- Deck section beside a crusher's casing, carrying the rotor's rear bearing.
- Datum: x = 0 under the shaft, y = 0 at the casing's wall, top face z = 0.
- Along y 0 it meets the casing, and end plates at x -400 to -355 and 345 to 425.
- Below: an apron at y 88 to 94; at x ±202, ribs inside it and legs outside.
- Above: a bearing pad, 250 x 54, centred at y 107. Its M16 threads (x ±101) are cut right through, and its 10 mm dowels (x ±66, y 115) are drawn out downward.
- Also held: switch stand, x 113 to 267, y 24; air guard, M6 at x ±80, y 41; belt guard, two M10 bolts at x 262 and 318, y 118; cable clip, M5 at x 298, y 59.5.
- Load: 3.5 kN of belt pull, overhung, gives 3.5 x 623/496 = 4.4 kN at the bearing, 85 up, toward +x and 21° down.
- 300 a year, indoors.

Everything here lies in one plane, so the deck is a flat S235 plate of 825 x 137 x 6, cut by laser without a bend.

The bearing pulls 4.1 kN sideways at 85 above the plate. That is 0.35 kN m, or 1.7 kN up and down at bolts 202 apart. The downward part, 1.6 kN, acts only 16 outside the apron's middle. The apron therefore works as the beam, and the plate sees a net twist of about 25 N m.

The holes under the pad are ways through, not fits. Those of 18 let the M16 taps and bolts run out below. Those of 14 leave 2 round each dowel, so it can be reamed for and later drawn out from underneath. All four clear the apron.

The air guard and the cable clip are light, so their M6 and M5 threads are tapped straight into the plate. The belt guard is heavier and gets 11 mm holes for through bolts.

The part in CadQuery (millimetres):

```python
"""Rear deck."""

import cadquery as cq

SIDES = (-1, 1)
BEAD_ROOM = 6  # beside a fillet weld
CLEARANCE = {4: 4.5, 5: 5.5, 6: 6.6, 8: 9, 10: 11, 16: 17.5, 20: 22}  # ISO 273 holes
CHANNEL_FLANGE = 43
WEB_Y = 234  # backs of the skid rails and legs
FRAME_Y = WEB_Y + CHANNEL_FLANGE
PLATE_T = 6
DECK_X0 = -400
DECK_X1 = 425
DOWEL_WAY = 14
DOWEL_X, DOWEL_OUT = 66, 8  # from the middle of a pad
DOWELS = [(way * DOWEL_X, DOWEL_OUT) for way in SIDES]
CASE_Y = 140
INTAKE_W = 70
INTAKE_SCREW_X = 80
INTAKE_SCREW_D = 6
INTAKE_Y = CASE_Y + BEAD_ROOM + INTAKE_W / 2
INTAKE_SCREWS = [(side * INTAKE_SCREW_X, INTAKE_Y - CASE_Y) for side in SIDES]
HOUSING_Y = 275
HOUSING_W = 56
HOUSING_MID_Y = HOUSING_Y - HOUSING_W / 2
FOOT_BOLT_X = 101
FOOT_HOLE = 18
BRACKET_BOLT_Y = 258
BRACKET_BOLT_PITCH = 56
BRACKET_BOLT_D = 10
DECK_BRACKET_X = 290
BRACKET_HOLE = CLEARANCE[BRACKET_BOLT_D]
SWITCH_Y = 167
SWITCH_DEEP = 42
CLIP_SCREW_AT = 11.5
CLIP_SCREW_D = 5
REAR_CLIP_X = 298
REAR_CLIP_Y = SWITCH_Y + SWITCH_DEEP / 2
REAR_CLIP_HOLE = (REAR_CLIP_X, REAR_CLIP_Y + CLIP_SCREW_AT - CASE_Y)


def deck_side(side):
    """x from the shaft, y from the casing's wall, z from the underside: the brief's top face is at z = 6 here."""
    return (
        cq.Workplane("XY", origin=((DECK_X0 + DECK_X1) / 2, side * (FRAME_Y - CASE_Y) / 2, 0))
        .box(DECK_X1 - DECK_X0, FRAME_Y - CASE_Y, PLATE_T, centered=(True, True, False))
        .faces(">Z")
        .workplane(origin=(0, 0, 0))
        .pushPoints([(way * FOOT_BOLT_X, side * (HOUSING_MID_Y - CASE_Y)) for way in SIDES])
        .hole(FOOT_HOLE)  # under the pad's threads
        .pushPoints([(x, side * (HOUSING_MID_Y + out - CASE_Y)) for x, out in DOWELS])
        .hole(DOWEL_WAY)
    )


result = (
    deck_side(1)
    .faces(">Z")
    .workplane(origin=(0, 0, 0))
    .pushPoints(
        [(DECK_BRACKET_X + way * BRACKET_BOLT_PITCH / 2, BRACKET_BOLT_Y - CASE_Y) for way in SIDES]
    )
    .hole(BRACKET_HOLE)  # for the guard
    .pushPoints(INTAKE_SCREWS)
    .hole(INTAKE_SCREW_D)
    .pushPoints([REAR_CLIP_HOLE])
    .hole(CLIP_SCREW_D)
)
```
